- Two of these hold a circuit board steeply over the deck of a small buoy.
- Datum: the line where the board's support plane meets the deck. The plane rises at 62° toward the deck's centre.
- Board pillars: M3, tapped, standing on the plane's upper side at 64 and 132 mm up the slope.
- Deck: M3 screws from below at 36 and 63 mm from the line, toward the centre. They stand 4.5 mm out of the deck.
- A modem hangs behind the board, its edge 13 mm from the strut's middle.
- Load: 0.2 kg of boards at 45 m/s², 4.5 N on each strut.
- Room: 150 mm up the slope, 80 mm along the deck.
- Damp air. 400 a year.

A single strap with one bend does this. I laser-cut it from 5052-H32 aluminium, which takes an acute bend, here with a 9 mm inside radius.

The thread sets the thickness, not the load. The deck screws come from below, so I tap the foot and need no loose nuts. At 6 mm thick it takes all 4.5 mm of screw. Bending is then slight: 4.5 N at a mean 98 mm up, on 18 x 6 mm, gives 4.5 x 98 / 108 = 4 MPa.

The width of 18 mm leaves 4 mm to the modem. The foot is 72 mm long and runs mostly under the leaning board, so it takes little further deck space. The leg is 140 mm long, 8 mm past the upper pillar. Its holes are plain 3.4 mm, for screws into the pillars. All holes are made after bending, in a jig, so the bend's error does not shift them.

CAD program (CadQuery, mm):

```python
"""Logger strut. The heel, where the outer faces would meet, is the origin; the foot runs along +y."""

from math import cos, radians, sin, tan
import cadquery as cq

M3_D = 3
M3_CLEAR = 3.4
LOGGER = (186, 140)
LOGGER_TILT = 62
STRUT_W, STRUT_T, STRUT_R, STRUT_LEG, STRUT_FOOT = 18, 6, 9, 140, 72
STRUT_FOOT_HOLES = (36, 63)  # from the heel
LOGGER_ROWS = (-6, 62)

along = cq.Vector(cos(radians(LOGGER_TILT)), sin(radians(LOGGER_TILT)))
inward = cq.Vector(along.y, -along.x)
crook = cq.Vector(STRUT_T / tan(radians(LOGGER_TILT / 2)), STRUT_T)

strut = (
    cq.Workplane("YZ")
    .polyline(
        [
            (0, 0),
            (STRUT_FOOT, 0),
            (STRUT_FOOT, STRUT_T),
            crook,
            along * STRUT_LEG + inward * STRUT_T,
            along * STRUT_LEG,
        ]
    )
    .close()
    .extrude(STRUT_W / 2, both=True)
    .edges("|X")
    .edges(cq.selectors.NearestToPointSelector((0, crook.x, crook.y)))
    .fillet(STRUT_R)
    .edges("|X")
    .edges(cq.selectors.NearestToPointSelector((0, 0, 0)))
    .fillet(STRUT_R + STRUT_T)
)

foot_holes = (
    cq.Workplane("XY")
    .pushPoints([(0, y) for y in STRUT_FOOT_HOLES])
    .circle(M3_D / 2)
    .extrude(STRUT_T)
)
logger_holes = (
    cq.Workplane("XY")
    .transformed(rotate=(LOGGER_TILT, 0, 0))
    .pushPoints([(0, LOGGER[1] / 2 + y) for y in LOGGER_ROWS])
    .circle(M3_CLEAR / 2)
    .extrude(-STRUT_T)
)

result = strut.cut(foot_holes).cut(logger_holes)
```
